- Encloses the drive unit of a portable roughness tester. It keeps dust and fingers off the moving slide, and the hand holds it when the drive is undocked.
- Datum: middle of the drive's front face, on the work; x runs rearward, z up.
- Frame inside: 19.8 mm wide, z = 2.25 to 24.35. Two pads on top reach z = 24.55, with M1.6 threads at x, y = (9.5, 7.3) and (105.5, -7.3).
- The slide inside reaches down to z = 2.6.
- End plates, 23 mm wide and z = 0 to 26.7, must seat on the frame at x = 4 and 111. This part may not hold them off, nor stand outside their outline.
- It goes on over the frame from the front.
- Loads: a dock spring presses on top with under 3 N; a hand pushes it rearward with 12 N.
- Oily hands; 10,000 a year.

The case is a closed tube of one section, and 10,000 pieces take 10,000 x 0.107 = 1,070 m a year. That suits an extrusion in 6063, sawn, faced, drilled and painted outside.

The bore is 20.2 x 22.5 mm. It clears the frame by 0.2 mm at the sides and below, touches only the two pads on top, and leaves the slide 0.55 mm. Outside it is 22.6 x 24.6 mm: 0.2 mm inside the end plates on each side, and 1 mm above the work.

At 106.7 mm it stops 0.15 mm short of each plate, so the plates seat on the frame.

Two countersunk M1.6 bolts centre the case, draw it onto the pads and take the 12 N push. Their heads are 3 mm wide and 1 mm high: a 0.7 mm cone under a 0.3 mm straight rim. In the 3.2 mm countersinks as drawn they stand 0.2 mm proud. The countersinks must be opened to 3.6 mm before the case is made; the heads then lie flush, which the 1.05 mm top wall can hold. The holes match after a half turn, so the case fits either way round.

The side walls are 1.2 mm thick, and 0.8 under the four shallow flutes in each.

The part in FreeCAD (millimetres):

```python
"""Drive case."""

import FreeCAD as App
import Part
from FreeCAD import Vector

SIDES = (1, -1)
DRIVE_L = 115
PLATE_T = 4
CASE_HALF, CASE_Z, CASE_CHAMFER = 11.3, (1, 25.6), 1.2
CASE_BORE_HALF, CASE_BORE_Z, CASE_END_PLAY = 10.1, (2.05, 24.55), 0.15  # the plates seat on the frame, clear of the case
CASE_BOLTS = [(9.5, 7.3), (105.5, -7.3)]
CASE_BOLT_HEAD = 3
CASE_BOLT_SINK = 0.1
FLUTE_Z, FLUTE_PITCH, FLUTE_COUNT, FLUTE_W, FLUTE_DEPTH = 9, 3.6, 4, 2.6, 0.4
BOLT_HOLE = 1.8
FRAME_X = (PLATE_T, DRIVE_L - PLATE_T)
CASE_X = (FRAME_X[0] + CASE_END_PLAY, FRAME_X[1] - CASE_END_PLAY)


def both(half):
    return (-half, half)


def upright(points):
    """A closed outline from its half on +u."""
    return [*points, *[(-u, v) for u, v in points[::-1] if u]]


def run_x(points, x, r):
    """An outline (y, z), extruded from x[0] to x[1], its long edges rounded to r."""
    length = x[1] - x[0]
    corners = [Vector(x[0], y, z) for y, z in points]
    solid = Part.Face(Part.makePolygon([*corners, corners[0]])).extrude(Vector(length, 0, 0))
    return solid.makeFillet(r, [e for e in solid.Edges if e.BoundBox.XLength > length / 2])


def block_x(x, y, z, r):
    return run_x([(y[0], z[0]), (y[1], z[0]), (y[1], z[1]), (y[0], z[1])], x, r)


def rods(places, d, x):
    """Round rods along x, at places (y, z), of diameter d."""
    return [Part.makeCylinder(d / 2, x[1] - x[0], Vector(x[0], y, z), Vector(1, 0, 0)) for y, z in places]


def cornered(half, z, corner):
    """A rectangle across the drive with its corners chamfered."""
    return upright([(half - corner, z[0]), (half, z[0] + corner), (half, z[1] - corner), (half - corner, z[1])])


flute = FLUTE_W**2 / (4 * FLUTE_DEPTH) + FLUTE_DEPTH
case = run_x(cornered(CASE_HALF, CASE_Z, CASE_CHAMFER), CASE_X, 0.5)
case = case.cut(block_x(CASE_X, both(CASE_BORE_HALF), CASE_BORE_Z, 0.8))
case = case.cut(rods([(side * (CASE_HALF + flute / 2 - FLUTE_DEPTH), FLUTE_Z + FLUTE_PITCH * k) for side in SIDES for k in range(FLUTE_COUNT)], flute, CASE_X))

down = Vector(0, 0, -1)
sink = CASE_BOLT_HEAD / 2 + CASE_BOLT_SINK
for x, y in CASE_BOLTS:
    top = Vector(x, y, CASE_Z[1])
    # the hole runs on into the bore
    case = case.cut(Part.makeCylinder(BOLT_HOLE / 2, 2 * (CASE_Z[1] - CASE_BORE_Z[1]), top, down))
    # a 90 degree countersink is as deep as its radius
    case = case.cut(Part.makeCone(sink, 0, sink, top, down))

result = case
Part.show(result)
```
